Each corner of a 1 kg ducted quadcopter lands on one foot, directly under its motor. We need 100 feet a year.

Datum: motor axis, with z = 0 on the underside of the motor's mounting pad.
- The pad is 33 mm across and 3.4 mm thick. The ground is at z = -38 mm.
- Four M3 x 8 screws come up through foot and pad, and need 3 mm of thread in the motor. They stand at radius 9.5 mm (45° and 225°) and 8 mm (135° and 315°). Their flanges are 6.9 mm across.
- Motor air leaves the pad through three windows, radius 7 to 14 mm and 38° wide, at 90°, 180° and 270°. It must get out.
- Hard landing: 50 N upward at the ground.
- The motor runs hot, and the rotor's wash flows past the foot.

Screw length settles the top of the foot: 8 - 3.4 - 3 leaves 1.6 mm, which is the disc's thickness. The disc is 32 mm across, just inside the pad.

Below it, two crossed fins, 3 mm thick, leave open quarters for the screw flanges and the key. A solid cone would cover them. The fins narrow from almost the disc's edge to a 3 mm radius at the ground. Their 3 mm blends make the tip a full 6 mm round, so 50 N gives 50/28 = 1.8 MPa.

The three air windows pass through the disc and 2 mm into the fins, so air can turn sideways over them.

ABS stands the warm motor better than PLA. The foot prints with its disc on the bed and the fins tapering upward. Only short bridges over the windows hang free, so it needs no support.

The model, in CadQuery:

```python
"""Foot. Two crossed fins, blended into each other, under a disc that the motor's screws hold."""

import math
import cadquery as cq

FRAME_Z = 38  # height of the pad's underside above the ground
M3_CLEAR = 3.4
VENT_R, VENT_ARC, VENT_CORNER = (7, 14), 38, 1  # the motor's air leaves through pad and foot, under each slot of its base
FIN, FIN_TIP, FIN_WAIST, FIN_BLEND = 3, 3, 12, 3
FIN_RELIEF = 2  # under each vent
FOOT_DISC_D, FOOT_DISC = 32, 1.6  # with the pad, it leaves 3 of an M3 x 8 for the motor's base
MOTOR_HOLES = [(r * math.cos(math.radians(a)), r * math.sin(math.radians(a))) for r, a in ((9.5, 45), (8, 135), (9.5, 225), (8, 315))]  # 16 x 19 cross
MOTOR_VENTS = (90, 180, 270)  # bearings of the slots in its base; the leads leave at 0


def polar(r, degrees):
    return (r * math.cos(math.radians(degrees)), r * math.sin(math.radians(degrees)))


def motor_vents(depth):
    """Three windows between the motor's screws."""
    window = (
        cq.Workplane("XY")
        .moveTo(*polar(VENT_R[0], -VENT_ARC / 2))
        .lineTo(*polar(VENT_R[1], -VENT_ARC / 2))
        .threePointArc((VENT_R[1], 0), polar(VENT_R[1], VENT_ARC / 2))
        .lineTo(*polar(VENT_R[0], VENT_ARC / 2))
        .threePointArc((VENT_R[0], 0), polar(VENT_R[0], -VENT_ARC / 2))
        .close()
        .extrude(-depth)
        .edges("|Z")
        .fillet(VENT_CORNER)
    )
    return [window.rotate((0, 0, 0), (0, 0, 1), bearing) for bearing in MOTOR_VENTS]


fins = cq.Workplane("XY", origin=(0, 0, -FRAME_Z))
cross = (
    fins.rect(FOOT_DISC_D, FIN)
    .extrude(FRAME_Z - FOOT_DISC)
    .union(fins.rect(FIN, FOOT_DISC_D).extrude(FRAME_Z - FOOT_DISC))
    .edges("|Z")
    .edges(cq.selectors.BoxSelector((-FIN, -FIN, -FRAME_Z), (FIN, FIN, 0)))
    .fillet(FIN_BLEND)
)

outline = (
    cq.Workplane("XZ")
    .moveTo(FOOT_DISC_D / 2 - 0.2, -FOOT_DISC)
    .threePointArc((FIN_WAIST, -FRAME_Z / 2), (FIN_TIP, -FRAME_Z))
    .lineTo(0, -FRAME_Z)
    .lineTo(0, -FOOT_DISC)
    .close()
    .revolve(360, (0, 0, 0), (0, 1, 0))
)

disc = (
    cq.Workplane("XY")
    .circle(FOOT_DISC_D / 2)
    .pushPoints(MOTOR_HOLES)
    .circle(M3_CLEAR / 2)
    .extrude(-FOOT_DISC)
)

foot = cross.intersect(outline).union(disc)
for vent in motor_vents(FOOT_DISC + FIN_RELIEF):
    foot = foot.cut(vent)

result = foot
```
